- Keeps dust and splashes out of a slot in a cabinet's flat steel top, through which a moving post stands up.
- Datum: on the top, under the pin that the post carries; y runs forward, and the datum moves with the post.
- The post is two steel lugs, each 10 mm thick and 36 mm wide, 40 mm apart inside. They lean 9°, so they cross the top 5 mm behind the datum.
- Travel: 80 mm forward at 7 mm/s.
- Slot: 66 mm wide, centred on the post, from y = −28 to 104 with the post fully back.
- Behind, a console stands at y = −140 with the post back. The top's front edge is at y = 175, with free space beyond.
- It must go on over the lugs after the cabinet is in place.
- 300 a year.

A bellows would need a mould. A flat sheet that travels with the post does the same job here, because the top is flat and the slot short. It is laser-cut from 4 mm EPDM, which stands up to alkaline water and lies flat under its own weight.

Seen from the post, the slot's edges move between y = −108 and 104. The sheet runs from −120 to 116 and is 90 mm wide, so it overlaps the slot by at least 12 mm on every side at both ends of travel. With the post back it stays 20 mm clear of the console. Fully forward, it reaches 21 mm past the top's front edge, where nothing is in the way.

Two rectangular openings grip the lugs. They are 1.2 mm smaller than the lugs' sloping section each way, so the rubber seals and is carried along without a fastener. It stretches over the lugs from above.

The part in FreeCAD (millimetres):

```python
"""Post boot. Grips the post's lugs and slides with them, so that the slot in the cabinet's top stays shut. Origin on the top, under the strut's pin."""

import math
import FreeCAD as App
import Part
from FreeCAD import Vector

DECK_Z = 310  # top of the frame
TUBE = 40
FEED = 80
EAR_T = 10
STRUT_FOOT_Y = 310
STRUT_FOOT_Z = 875
POST_LEAN = 9
LUG_W = 36
POST_WAY_W, POST_WAY_L, BOOT_T, BOOT_LAP, BOOT_GRIP = 66, 52 + FEED, 4, 12, 1.2  # the slot where the lugs leave the cabinet
POST_WAY_Y = STRUT_FOOT_Y - 2 + FEED / 2
CABINET_H = 530
CABINET_TOP = DECK_Z + CABINET_H
SIDES = (-1, 1)


def cos(degrees):
    return math.cos(math.radians(degrees))


def centred_box(width, length, height, x, y):
    return Part.makeBox(width, length, height, Vector(x - width / 2, y - length / 2, 0))


boot = centred_box(POST_WAY_W + 2 * BOOT_LAP, POST_WAY_L + FEED + 2 * BOOT_LAP, BOOT_T, 0, POST_WAY_Y - FEED / 2 - STRUT_FOOT_Y)
boot = boot.makeFillet(8, [e for e in boot.Edges if e.BoundBox.ZLength > BOOT_T / 2])

lug_y = (CABINET_TOP + BOOT_T / 2 - STRUT_FOOT_Z) * math.tan(math.radians(POST_LEAN))
for s in SIDES:
    boot = boot.cut(centred_box(EAR_T - BOOT_GRIP, LUG_W / cos(POST_LEAN) - BOOT_GRIP, BOOT_T, s * (TUBE + EAR_T) / 2, lug_y))

result = boot
Part.show(result)
```
